Inside a control cabinet a laser source lies flat near the top, and it needs a shelf.

- The source is 448 mm wide, 590 mm deep and weighs 45 kg. It has one screw ear in front and one behind, for M4 screws 610 mm apart on its centre line.
- Two steel bars, 19 mm wide, run from front to back at 230 mm either side of that line. Each has two M5 threads, 630 mm apart.
- The shelf may reach 390 mm behind the middle at most; cables drop down behind it.
- The source is mounted on the shelf first. Both then slide in from the side over the bars, so nothing may hang more than 8 mm below.
- Dry, cooled air. 120 a year.

The bars do most of the work, so a flat plate is enough. Between them it spans 441 mm. With 441 N spread over it, a 3 mm sheet 690 mm deep sees about 23 MPa and sags some 1.5 mm, before the stiffness of the source's own case helps. Flanges turned down would stiffen it, but they would catch on the bars when it slides in. Turned up in front and behind they would clear, but so little stress and sag don't call for them.

It measures 490 x 690 mm, so it covers both bars fully and ends 345 mm behind the middle, short of the cables. Four 5.5 mm holes meet the bars' threads. Two 5.4 mm holes take pressed-in M4 nuts for the source's ears; they stand only 2 mm below, so no one has to hold a nut underneath.

Galvanised DX51D is laser-cut and used as it is. In dry air it needs no paint.

The part in build123d (millimetres):

```python
"""Source shelf."""

from build123d import *

UP = (0, 0, 1)
SIDES = (-1, 1)
CUT = Mode.SUBTRACT
THICK = 3.04
CLEAR = {3: 3.4, 4: 4.5, 5: 5.5, 6: 6.6, 8: 9, 10: 11}
CLINCH = {3: (4.2, 6.3, 1.5), 4: (5.4, 7.9, 2), 5: (6.4, 8.7, 2), 6: (8.7, 11, 4)}  # hole, body, height
RUNNER_X = 230
RUNNER_SCREWS = 630
SHELF_SIZE = (490, 690)
SOURCE = (448, 590, 133, 610)


def length(span):
    return span[1] - span[0]


def square(dx, dy, z=0, at=(0, 0)):
    """Four points on a rectangle."""
    return [(at[0] + i * dx / 2, at[1] + j * dy / 2, z) for i in SIDES for j in SIDES]


def facing(points, way=UP):
    """Places whose z axis looks along way."""
    return [Location(Plane(origin=p, z_dir=way)) for p in points]


def about(width, middle=0):
    return (middle - width / 2, middle + width / 2)


def holes(points, d, depth, way=UP):
    """Holes into a face that looks along way; a through thread is such a hole at its major diameter."""
    with Locations(*facing(points, way)):
        Cylinder(d / 2, depth, align=(Align.CENTER, Align.CENTER, Align.MAX), mode=CUT)


def outline(*corners):
    """A polygon; a corner (u, v, r) is rounded."""
    points = [c[:2] for c in corners]
    clockwise = sum(a[0] * b[1] - a[1] * b[0] for a, b in zip(points, points[1:] + points[:1])) < 0
    with BuildSketch(mode=Mode.PRIVATE) as sketch:
        Polygon(*(points[::-1] if clockwise else points), align=None)
        for u, v, radius in (c for c in corners if len(c) == 3):
            fillet(sketch.vertices().sort_by_distance((u, v, 0))[0], radius)
    return sketch.sketch


def along_z(section, zs, mode=Mode.ADD):
    """Extrudes a section drawn in (x, y)."""
    extrude(Plane.XY.offset(zs[0]) * section, amount=length(zs), dir=UP, mode=mode)


def rounded(us, vs, radius):
    return outline((us[0], vs[0], radius), (us[1], vs[0], radius), (us[1], vs[1], radius), (us[0], vs[1], radius))


def unit_screws(unit, at=(0, 0), z=0):
    """The two screws in the ears of a cased unit."""
    return [(at[0], v, z) for v in about(unit[3], at[1])]


with BuildPart() as shelf:
    along_z(rounded(about(SHELF_SIZE[0]), about(SHELF_SIZE[1]), 5), (-THICK, 0))
    holes(square(2 * RUNNER_X, RUNNER_SCREWS), CLEAR[5], THICK)
    holes(unit_screws(SOURCE), CLINCH[4][0], THICK)

result = shelf.part
```
